A drone's battery slides down between two guides and plugs itself in. This is the guide on the left; a catch on the other side keeps the pack down.

Measured from the side beam's inner face at half its height (toward the battery, and up):
1. The beam is 30 mm wide and 36 mm high, with its edges rounded to 2.5 mm. Two 5.5 mm holes run down through its middle, 18 mm apart, centred on the guide.
2. The battery's rib is 30 mm wide, with its edges rounded to 1.8 mm. Its face lies 3.3 mm from the beam and the pack's body 22 mm. The seated rib reaches from -15 to 88.
3. The plug accepts up to 1.8 mm of sideways error.
4. The pack weighs 6.6 kg. This side carries half, and twice that in a hard pull-up: 65 N.
5. Users drop the pack in with gloves on, in the rain.

20,000 a year are needed.

The guide has to find the rib, lead it down and carry it. It is a channel, 30.6 mm wide, whose 0.3 mm of play each side keeps the plug well within its 1.8 mm. Near the top the channel opens by almost 3 mm each side, which leads the rib in along the beam. Toward the beam the back leads it: its top 10 mm slope, on the battery's side, from 3 mm to 1 mm thick at the edge, which lies 2.3 mm from the rib's face. With the 1.8 mm rounding of the rib, that takes in a pack held up to about 4 mm too far to this side. A square edge, 0.3 mm from the rib's face, would stop one that is only about 2 mm off, and a gloved user would have to aim.

A ledge closes the bottom at -15 and carries the rib. It is about 4.5 mm thick and joined to the back and both side walls, ample for 65 N. The guide stands 16 mm out from the beam, which leaves 6 mm to the pack's body.

A 5 mm flange hooks over the beam's top, so the weight hangs on the beam itself, and two M5 bolts through the existing holes only keep the guide in place.

All but the bolt holes is shaped along one line, toward the battery, so a simple two-part mould makes it. The holes are drilled afterwards. PA6-GF30 wears well against a sliding pack. Below its slope the back is 3 mm thick, and its inside corners have 1.5 mm radii.

The model, in CadQuery:

```python
"""Battery guide."""

import math
import cadquery as cq


def tan(degrees):
    return math.tan(math.radians(degrees))


def rect(x0, x1, y0, y1, radius=0):
    return [(x0, y0, radius), (x1, y0, radius), (x1, y1, radius), (x0, y1, radius)]


def both_sides(half):
    """The corners of a symmetric outline from its right half."""
    return [*half, *((-x, *rest) for x, *rest in reversed(half))]


BEAM_W, BEAM_H = 30, 36
GUIDE_BOLTS, GUIDE_FLANGE, GUIDE_LEDGE = (-9, 9), 5, -15  # bolts along the beam from the guide's middle, the flange's thickness, and the ledge's height from the beam's middle


def corners_of(points):
    """For each (x, y[, radius]): its place, the ways to its two neighbours, and its radius."""
    spots = [cq.Vector(p[0], p[1]) for p in points]
    return [(c, (spots[k - 1] - c).normalized(), (spots[(k + 1) % len(spots)] - c).normalized(), p[2] if len(p) > 2 else 0)
            for k, (c, p) in enumerate(zip(spots, points))]


def sketch(workplane, points):
    """A polygon with rounded corners."""
    rounds = []
    for c, back, on, radius in corners_of(points):
        half = math.acos(max(-1, back.dot(on))) / 2
        reach = radius / math.tan(half)
        middle = c + (back + on).normalized() * (radius / math.sin(half) - radius) if radius else None
        rounds.append((c + back * reach, middle, c + on * reach))
    last = rounds[-1][2]
    outline = workplane.moveTo(last.x, last.y)
    for start, middle, end in rounds:
        outline = outline.lineTo(start.x, start.y)
        if middle is not None:
            outline = outline.threePointArc((middle.x, middle.y), (end.x, end.y))
    return outline.close()


def inset(points, amount):
    """The same polygon with every side moved inward."""
    turn = math.copysign(1, sum(a[0] * b[1] - a[1] * b[0] for a, b in zip(points, [*points[1:], points[0]])))
    moved = []
    for c, back, on, radius in corners_of(points):
        sine = on.cross(back).z * turn
        spot = c + (back + on) * (amount / sine)
        moved.append((spot.x, spot.y, radius and max(radius - math.copysign(1, sine) * amount, 0.3)))
    return moved


def drafted(points, z0, z1, draft, plane="XY"):
    """Extrudes an outline from z0, narrowing toward z1."""
    near = sketch(cq.Workplane(plane).workplane(offset=z0), points)
    far = inset(points, abs(z1 - z0) * tan(draft))
    return sketch(near.workplane(offset=z1 - z0), far).loft(ruled=True)


GUIDE_DEPTH, GUIDE_BACK, GUIDE_PLAY, BATTERY_RIB = 16, 3, 0.3, 15
GUIDE_TOP, GUIDE_ROOT_R = 80, GUIDE_BACK / 2
GUIDE_LEAD, GUIDE_SLOPE = 10, 11.3  # height and degrees of the slope that leads the rib in over the back, whose edge it leaves 1 mm thick

# A channel that hangs on the side beam, z toward the battery, whose rib stands on the ledge
side, top = BATTERY_RIB + GUIDE_PLAY, BEAM_H / 2
channel = both_sides([(side, GUIDE_LEDGE + 0.04, GUIDE_ROOT_R + GUIDE_PLAY), (side, GUIDE_TOP - 11, 5), (side + 3.6, GUIDE_TOP + 3)])
outer = both_sides([(side + 3.5, GUIDE_LEDGE - 4.5, 4), (side + 3.5, GUIDE_TOP - 11.5, 3), (side + 6.5, GUIDE_TOP)])

# the channel, its floor rounded into the walls but open at the top
guide = (
    drafted(outer, 0, GUIDE_DEPTH, draft=1)
    .cut(drafted(channel, GUIDE_BACK, GUIDE_DEPTH, draft=-0.6))
    .edges(cq.selectors.BoxSelector((-side - 5, GUIDE_LEDGE - 1, GUIDE_BACK - 0.1), (side + 5, GUIDE_TOP - 1, GUIDE_BACK + 0.1)))
    .fillet(GUIDE_ROOT_R)
)

# the flange over the beam, rounded at its root
guide = (
    guide.union(drafted(rect(-side - 1.5, side + 1.5, top - 0.04, top + GUIDE_FLANGE + 0.13, 1), 0, 7 - BEAM_W, draft=0.55))
    .edges(cq.selectors.BoxSelector((-side - 2, top - 1, -0.1), (side + 2, top + GUIDE_FLANGE + 1, 0.1)))
    .fillet(GUIDE_ROOT_R)
)

crest = GUIDE_TOP - GUIDE_LEAD + GUIDE_BACK / tan(GUIDE_SLOPE)  # above the guide, where the slope would come out behind the back
guide = guide.cut(
    drafted(rect(-side - GUIDE_BACK, side + GUIDE_BACK, 0, GUIDE_DEPTH, GUIDE_ROOT_R + GUIDE_BACK), -crest, 20 - crest, GUIDE_SLOPE, "XZ")
)

# bolt holes through the flange
holes = (
    cq.Workplane("XZ", origin=(0, top + GUIDE_FLANGE + 1, -BEAM_W / 2))
    .pushPoints([(x, 0) for x in GUIDE_BOLTS])
    .circle(5.5 / 2)
    .extrude(GUIDE_FLANGE + 2)
)

result = guide.cut(holes)
```
